Three arms that hold a drum hinge on this piece at the top of a steel shaft. The shaft steps from 16 mm down to a seat of 15.02 mm, 13.5 mm long. The arms are 13 x 3 mm bars on edge with round ends, 120 degrees apart, on 5 mm rivets 21 mm from the axis. They swing from level to 81 degrees upward, and each has a sprung washer that needs 0.7 mm beside it. When folded, a link passes each hinge, with its face 6.8 mm from the hinge's centre plane on the side of the rivet's head, which is 1.5 mm high. One rivet may carry 900 N, and the arms can lift the hub with 700 N. It is plated, in plain sight, and 20,000 a year are needed.

The passing link limits the width: half the fork plus the rivet's head must stay under 6.8 mm. A fork 9 mm wide uses 6.0 mm of that. Its slot is 3.7 mm, for arm and washer, which leaves cheeks of 2.65 mm. At 900 N they see 34 MPa under the rivet, which die-cast zinc carries easily.

The forks grow from a 23 mm ring, with a wall of 4 mm round the shaft. The casting is 13 mm tall, like the arms, and drafts by 1.5 degrees both ways from the rivets' plane. Its slots are open at top and bottom, so the mould needs no slides, and the arms can swing up freely.

The bore is reamed to 15 mm and pressed down to the shaft's shoulder. The load lifts the hub off that shoulder, so a 3 mm pin goes right across, drilled after pressing.

The part in CadQuery (millimetres):

```python
"""Hub."""

import cadquery as cq

THIRDS = (0, 120, 240)
DRAFT = 1.5  # on the die castings
PIN_D = 3
RIVET_HOLE = 5.1
WAVE_GAP = 0.7
HUB_D = 23
ARM_PIVOT_R = 21
ARM_W, ARM_T, ARM_FORK = 13, 3, 9
SHAFT_TOP_D = 15


def around(r):
    """Three places at radius r, whose own x points away from the axis."""
    return [cq.Location((0, 0, 0), (0, 0, 1), turn) * cq.Location((r, 0, 0)) for turn in THIRDS]


def spider(ring_d, pivot_r, bar_w, bar_t, fork_w):
    """A cast ring with three forks, drafted both ways from the plane of their pivots."""
    arm_l = pivot_r + bar_w
    slot_l = 3 * bar_w
    slot = cq.Sketch().rect(slot_l, bar_t + WAVE_GAP).vertices().fillet(1)
    plan = (
        cq.Sketch()
        .circle(ring_d / 2)
        .push(around(arm_l / 2))
        .rect(arm_l, fork_w)
        .reset()
        .clean()
        .vertices(cq.selectors.BoxSelector((-ring_d / 2 - 0.1, -ring_d / 2 - 0.1, -1), (ring_d / 2 + 0.1, ring_d / 2 + 0.1, 1)))
        .fillet(2)
        .reset()
        .push(around(ring_d / 2 + 0.6 + slot_l / 2))
        .each(lambda loc: slot.moved(loc), mode="s")
        .reset()
    )
    half = cq.Workplane("XY").placeSketch(plan).extrude(bar_w / 2, taper=DRAFT)
    ring = half.union(half.mirror("XY"))

    # round the fork ends about their pivots
    end = (
        cq.Workplane("XZ")
        .moveTo(pivot_r, -bar_w)
        .lineTo(pivot_r + 2 * bar_w, -bar_w)
        .lineTo(pivot_r + 2 * bar_w, bar_w)
        .lineTo(pivot_r, bar_w)
        .lineTo(pivot_r, bar_w / 2)
        .threePointArc((pivot_r + bar_w / 2, 0), (pivot_r, -bar_w / 2))
        .close()
        .extrude(fork_w, both=True)
    )
    for turn in THIRDS:
        ring = ring.cut(end.rotate((0, 0, 0), (0, 0, 1), turn))

    return ring.faces("|Z").edges("%CIRCLE").fillet(0.6)


def pivots(pivot_r):
    """The places of a spider's three rivets, their z across the forks."""
    return [loc * cq.Location((0, 0, 0), (1, 0, 0), -90) for loc in around(pivot_r)]


hub = spider(HUB_D, ARM_PIVOT_R, ARM_W, ARM_T, ARM_FORK)
hub = hub.cut(cq.Workplane("XY").circle(SHAFT_TOP_D / 2).extrude(ARM_W, both=True))
for pivot in pivots(ARM_PIVOT_R):
    hub = hub.cut(cq.Workplane(cq.Plane(pivot)).circle(RIVET_HOLE / 2).extrude(ARM_FORK, both=True))
# fixing pin
hub = hub.cut(cq.Workplane("YZ").circle(PIN_D / 2).extrude(HUB_D, both=True))

result = hub
```
